A hand-turned ring has to hold a pipette's removable head to its handle, let the head swivel, and come undone without tools in under four turns. Measured from the end face of the handle's male M20 x 1.5 thread, that thread runs 5.4 mm up, with a shoulder at 5.6 mm; the head's 18.2 mm flange reaches 1.6 mm down, a PTFE washer of 14.2 x 18 x 0.5 mm lies under it, and a 14 mm neck goes on down to the housing, whose top is 5.1 mm below the face. The drive pulls the joint apart with up to 50 N, the ring stays on the head in 121 °C steam and dilute bleach, the handle above is about 23 mm wide, and 12,000 rings are needed a year.

The ring must pull a flange up against a threaded end and still let it turn, so it is a nut with an inward lip under the washer.

- **Material and process:** PP-GF30 bears steam and bleach. At 12,000 a year a mould with an unscrewing core pays, and the thread comes out finished.
- **Thread:** the handle's 5.4 mm engages for 5.4/1.5 = 3.6 turns. The ring ends 0.2 mm short of the shoulder, so it clamps the flange first.
- **Lip:** it is 1.5 mm thick, and its 14.4 mm bore leaves 0.2 mm round the neck. At 50 N the shear at the washer's edge is 50/(π x 18 x 1.5) = 0.6 MPa. It ends 1.5 mm above the housing.
- **Outside:** it widens from 22.8 to 23.2 mm, which gives draft and meets the handle's width. The wall outside the thread is about 1.5 mm between the flutes, like the lip's, so the part cools evenly. Twenty-four shallow flutes give the fingers grip.

The model, in OpenSCAD:

```openscad
// Collar: the ring, the same way up as on the pipette. Its underside is at z = 0,
// 3.6 mm below the end face of the handle's thread.
// COLLAR_Z, COLLAR_TOP and LIP_Z are heights above the ends of the pipette's tips.

$fn = 96;

NECK_D = 14;
COLLAR_D = 23;
COLLAR_Z = 137;
COLLAR_TOP = 146;
FLUTES = 24;
THREAD = 20;
LIP_Z = 138.5;
FILLET = 1;

r = COLLAR_D / 2;
h = COLLAR_TOP - COLLAR_Z;
lip = LIP_Z - COLLAR_Z;

// The outer wall leans out by 0.2 over its height.
lean = atan(0.2 / h);
fillet_x = r - 0.1 + FILLET * tan(lean) - FILLET / cos(lean);
fillet_steps = 24;

module body() {
    rotate_extrude()
        polygon(concat(
            [[NECK_D / 2 + 0.2, 0]],
            [for (i = [0 : fillet_steps])
                let (a = -90 + (90 - lean) * i / fillet_steps)
                [fillet_x + FILLET * cos(a), FILLET + FILLET * sin(a)]],
            [
                [r + 0.1, h],
                [THREAD / 2, h],
                [THREAD / 2, lip],
                [NECK_D / 2 + 0.2, lip]
            ]
        ));
}

module flutes() {
    for (i = [0 : FLUTES - 1])
        rotate([0, 0, 7.5 + i * 360 / FLUTES])
            translate([r + 0.6, 0, 0])
                cylinder(r1 = 0.9, r2 = 0.7, h = h - 3);
}

difference() {
    body();
    flutes();
}
```
